Each of a robot's two wheel pods rocks up to 12° either way on one pivot, and this is the pod's half of it. Measured inboard from the pod plate's inner face, two bronze bushes of 60 mm bore, 40 mm long behind 5 mm flanges, have their outward thrust faces at 12 and 146 mm. Round the outer one's thrust face, in a rebate 2.4 mm deep, lies an O-ring of 72 x 3 mm. The plate is 8 mm thick, with a 60 mm seat and six 9 mm holes on a 94 mm circle; a 15 mm doubler with a 44 mm hole lies behind it, and screws come from that side. Six cables of up to 10 mm, with their plugs on, pass along the axis. The worst bump puts 8.7 kN at the wheels, 150 mm outboard of the plate's inner face. The pod must be released from the inboard end, and works in mud and spray. Sixty are needed a year.

The bump bends the shaft most at the outer bush, whose middle is 187 mm from the load: 1,620 N m. A journal of 60 mm with a 40 mm bore has a section modulus of 17,000 mm³, so the stress is 95 MPa, easy for 42CrMo4. The bore leaves room for the cables.

It is turned from one bar. A 114 mm flange, 12 mm thick, fills the space between plate and outer bush and takes the thrust. It also squeezes the bush's O-ring to 2.4 mm, or 2.6 mm when the play lies on that side, and so keeps mud off the journal. Its six M8 threads receive the screws from the pod. A 7 mm spigot beyond it centres the plate. The doubler covers its end, and a spigot of the full 8 mm would leave nothing for the plate's tolerance: with a plate slightly under 8 mm the screws would clamp the doubler on the spigot and leave the plate loose. So it ends 1 mm short of the doubler.

At the inboard end the journal runs 0.2 mm past the bush's face. A locknut on M55 x 2 pulls against that shoulder and leaves the play. The thread is smaller than the journal, so it passes through the bushes, and a 3.5 mm undercut lets the tool run out. Zinc plating covers all but journal and threads.

The part in build123d (millimetres):

```python
"""Pivot shaft. Hollow for the pod's cables; M55 x 2 for the KMK 11 locknut.
z = 0 is the pod plate's inner face, and z points outboard, so the bushes lie at negative z"""

from math import cos, dist, radians, sin
from build123d import *

HULL_X = 357
SIDE_T = 5
INSIDE_X = HULL_X - SIDE_T
PIVOT_D, PIVOT_BORE, PIVOT_THREAD, PIVOT_FLANGE, PIVOT_PCD = 60, 40, 55, 12, 94
BUSH_FLANGE = 5
END_FLOAT = 0.2
BOSS_IN = 77
POD_X = 416
POD_PLATE_T = 8
PIVOT_SPIGOT = POD_PLATE_T - 1  # ends short of the doubler, so that the screws clamp the plate
DOWN = (Align.CENTER, Align.CENTER, Align.MAX)
Z = Vector(0, 0, 1)


def at(point, way=Z, x=None):
    """A place whose z points the given way."""
    return Location(Plane(origin=point, x_dir=x, z_dir=way))


def polar(r, angle):
    return r * cos(radians(angle)), r * sin(radians(angle))


def circle_of(count, pcd, start=0, centre=(0, 0)):
    return [(centre[0] + x, centre[1] + y) for x, y in (polar(pcd / 2, start + 360 * k / count) for k in range(count))]


def on(z, points, way=Z):
    return [at((x, y, z), way) for x, y in points]


def along(a, b, s, inset=0):
    """The point s from a toward b, and inset to the left."""
    u, v = ((q - p) / dist(a, b) for p, q in zip(a, b))
    return a[0] + s * u - inset * v, a[1] + s * v + inset * u


def outline(points, radii=0):
    """A face inside the points. A third number is the radius of the arc that arrives there; radii round the corners."""
    with BuildSketch() as sketch:
        with BuildLine():
            for a, b in zip(points, [*points[1:], points[0]]):
                RadiusArc(a[:2], b[:2], b[2]) if len(b) > 2 else Line(a[:2], b[:2])
        make_face()
        for point, r in zip(points, radii if isinstance(radii, list) else [radii] * len(points)):
            if r:
                fillet(sketch.vertices().sort_by_distance((*point[:2], 0))[0], r)
    return sketch.sketch


def turned(steps, edge=0.5):
    """The half section of a round piece from (diameter, z), anticlockwise, with its square outside edges chamfered."""
    points, out = [(s[0] / 2, *s[1:]) for s in steps], []
    for a, b, c in zip([points[-1], *points], points, [*points[1:], points[0]]):
        p, q = Vector(b[:2]) - Vector(a[:2]), Vector(c[:2]) - Vector(b[:2])
        square = len(b) == len(c) == 2 and abs(p.dot(q)) < 1e-6 and p.cross(q).Z > 0
        if edge and square and b[0] > 0 and min(p.length, q.length) > 2.5 * edge:
            out += [along(b, a[:2], edge), along(b, c, edge)]
        else:
            out.append(b)
    return Plane.XZ * outline(out)


def ring(inner, outer, z0, z1, edge=0):
    return turned([(inner, z0), (outer, z0), (outer, z1), (inner, z1)], edge)


def bore(places, d, depth):
    with Locations(*places):
        Cylinder(d / 2, depth, align=DOWN, mode=Mode.SUBTRACT)


PIVOT_SHOULDER = INSIDE_X - BOSS_IN - BUSH_FLANGE - END_FLOAT - POD_X
PIVOT_END = PIVOT_SHOULDER - 15

end, journal, flange = PIVOT_END, PIVOT_D - 0.1, PIVOT_PCD + 20
with BuildPart() as shaft:
    outside = [(PIVOT_THREAD, end), (PIVOT_THREAD, PIVOT_SHOULDER), (journal, PIVOT_SHOULDER), (journal, -PIVOT_FLANGE), (flange, -PIVOT_FLANGE), (flange, 0), (journal, 0), (journal, PIVOT_SPIGOT)]
    revolve(turned([(PIVOT_BORE, end), *outside, (PIVOT_BORE, PIVOT_SPIGOT)], 0.8))
    revolve(ring(PIVOT_THREAD - 3, PIVOT_THREAD + 1, PIVOT_SHOULDER - 3.5, PIVOT_SHOULDER), mode=Mode.SUBTRACT)
    bore(on(0, circle_of(6, PIVOT_PCD)), 8, PIVOT_FLANGE)

result = shaft.part
```
